Hardened steel fingers swing between the aluminium cheeks of a gripper head and would score them. This part lines one cheek for both fingers. Datum: midway between the pivots.

- Fingers 12 mm wide in a 12.8 mm slot; 0.2 mm of play must remain with both cheeks lined.
- Pivot pins of 6 mm at x = ±22.5.
- The cheek reaches from 17 mm below the pivots, where the body closes the slot, to 21 mm above, and to x = ±29. Its top corners are cut off by 2.2 mm.
- A bridge 32 mm wide crosses the slot from 17.5 mm above the pivots upward.
- Covers 7 mm deep and 10 mm high fill the lower outer corners and must touch the bare cheek. Their inner top corners slope by 4 mm.
- It must hold its place while the pins are pushed in.
- 12,000 a year.

The slot leaves 0.3 mm for each lining, so this is a flat sheet of hard 301 strip, pierced and blanked in one stroke of a compound die, so that the burrs of holes and outline lie on the same side. This burr side faces the cheek, away from the fingers.

Two ears at the top straddle the bridge with 0.2 mm of play a side. They line up the 6.4 mm holes with the pivots, so the 6 mm pins find their way through. Once the body closes the slot below, the sheet can't drop, and it needs no fastener.

The lower corners are notched 0.4 mm clear of the covers, so these clamp on the cheek and not on the sheet. The outer and upper edges stop 0.4 mm inside the head. Outer corners are rounded by 1 mm and the ears' roots by 0.5 mm.

The part in FreeCAD (millimetres):

```python
"""Wear sheet."""

import math

import FreeCAD as App
import Part
from FreeCAD import Vector

WIDTH = 58
BODY_H = 69
HEAD_H = 38
PIVOT_X, PIVOT_Z = 22.5, 86
SHEET_T = 0.3
BRIDGE_L, BRIDGE_T = 32, 3.5  # roofs the mechanism between the fingers
SHOULDER = 2.2  # the two top corners
COVER_T = 7
COVER_H = 10
COVER_SLOPE = 4
SHEET_GAP, SHEET_R, SHEET_HOLE = 0.4, 1, 6.4
EAR_PLAY, EAR_ROOT_R = 0.2, 0.5  # a sheet's two ears straddle the bridge and line its holes up with the pivots


def sheet_corners():
    """The wear sheet's corners and their radii, about the middle between the pivots; it is notched for the side covers and the bridge."""
    x, notch_x, ear_x = WIDTH / 2 - SHEET_GAP, WIDTH / 2 - COVER_T - SHEET_GAP, BRIDGE_L / 2 + EAR_PLAY
    low = BODY_H - PIVOT_Z
    notch_y, seat, top = low + COVER_H + SHEET_GAP, low + HEAD_H - BRIDGE_T - EAR_PLAY, low + HEAD_H - SHEET_GAP
    rim = [(notch_x, low), (notch_x, notch_y - COVER_SLOPE), (notch_x + COVER_SLOPE, notch_y), (x, notch_y), (x, top - SHOULDER), (x - SHOULDER, top), (ear_x, top)]
    right = [*((u, v, SHEET_R) for u, v in rim), (ear_x, seat, EAR_ROOT_R)]
    return right + [(-u, v, r) for u, v, r in reversed(right)]


def rounded_face(corners):
    """A flat face through the corners (x, y, radius), each one rounded."""
    points = [Vector(u, v, 0) for u, v, _ in corners]
    arcs = []
    for i, (_, _, r) in enumerate(corners):
        p = points[i]
        back = (points[i - 1] - p).normalize()
        ahead = (points[(i + 1) % len(points)] - p).normalize()
        half = back.getAngle(ahead) / 2
        reach = r / math.tan(half)
        middle = p + (back + ahead).normalize() * (r / math.sin(half) - r)
        arcs.append((p + back * reach, middle, p + ahead * reach))
    edges = []
    for i, (start, middle, end) in enumerate(arcs):
        edges.append(Part.Arc(start, middle, end).toShape())
        edges.append(Part.LineSegment(end, arcs[(i + 1) % len(arcs)][0]).toShape())
    return Part.Face(Part.Wire(edges))


flat = rounded_face(sheet_corners())
sheet = flat.extrude(Vector(0, 0, SHEET_T))
for x in (-PIVOT_X, PIVOT_X):
    sheet = sheet.cut(Part.makeCylinder(SHEET_HOLE / 2, SHEET_T + 2, Vector(x, 0, -1)))

result = sheet
Part.show(result)
```
